People work under a raised beam, and this pin holds it there with the drives off. It is pushed by hand from a column's ear into a bush on the beam.

Measure from the ear's front face. The ear's bore is 30.5 mm and runs 136 mm back. The bush has a 35 mm bore, is 35 mm long and starts 8 mm in front. Parked, the pin must stay clear of the bush's path. One 30 mm push must put it at least 20 mm into the bush.

An M8 spring plunger enters the bore from the side, 90 mm back. Its body ends 14 mm from the axis, and its ball reaches 1 mm further. A sensor with a slanted 12 mm face, centred 187 mm back and 19 to 21 mm from the axis, its near edge at 17 to 19 mm, must see the parked pin and lose the pushed one.

Worst load: 12.5 kN across the pin. Spatter and dust are present. We need 160 a year.

The pin must carry 12.5 kN across an 8 mm gap and show its position by feel and to a sensor. I take 30 mm bright bar in 42CrMo4, turned at both ends and grooved.

Pushed home, it stands 25 mm in the bush. With the load halfway along the full diameter there, the lever to the ear is about 17.5 mm: 219 Nm, or 83 MPa in bending.

It is 190 mm long and stands 3 mm proud when parked, 5 mm short of the bush. The nose tapers over 6 mm for easy entry. A 27 mm waist, 39 mm long, meets the plunger's 8 mm body 0.5 mm past each end of the travel, so the pin cannot fall out. Two 25 mm detents, 30 mm apart, take the ball.

Behind a 16 mm neck for the fingers, the last 7 mm return to the full diameter, with a 2 mm chamfer at the end. That knob is what the sensor sees.

The part in FreeCAD (millimetres):

```python
"""Lock pin. Drawn parked: z runs back from its nose, which is 3 in front of the ear's front face. One push on its knob sends it into the bush of the raised beam; a spring plunger holds it at both ends of its travel.
EAR_FRONT and PIN_LOCK_Y count from the column's shaft axis, 120 behind that face"""

import FreeCAD as App
import Part
from FreeCAD import Vector

EAR_FRONT = -120
PIN_D, PIN_L, PIN_PROUD, PIN_TRAVEL, PIN_LOCK_Y = 30, 190, 3, 30, -30

PIN_DETENT = PIN_LOCK_Y - EAR_FRONT + PIN_PROUD
PIN_GROOVES = [(27, PIN_DETENT - 4.5, PIN_DETENT + PIN_TRAVEL + 4.5), *[(25, z - 1.5, z + 1.5) for z in (PIN_DETENT, PIN_DETENT + PIN_TRAVEL)], (16, PIN_L - 24, PIN_L - 7)]

nose = Part.makeCone(PIN_D / 2 - 3, PIN_D / 2, 6)
shank = Part.makeCylinder(PIN_D / 2, PIN_L - 2 - 6, Vector(0, 0, 6))
tail = Part.makeCone(PIN_D / 2, PIN_D / 2 - 2, 2, Vector(0, 0, PIN_L - 2))
part = shank.multiFuse([nose, tail]).removeSplitter()

for d, start, end in PIN_GROOVES:
    base = Vector(0, 0, start)
    ring = Part.makeCylinder(PIN_D, end - start, base).cut(Part.makeCylinder(d / 2, end - start, base))
    part = part.cut(ring)

result = part.removeSplitter()
Part.show(result)
```
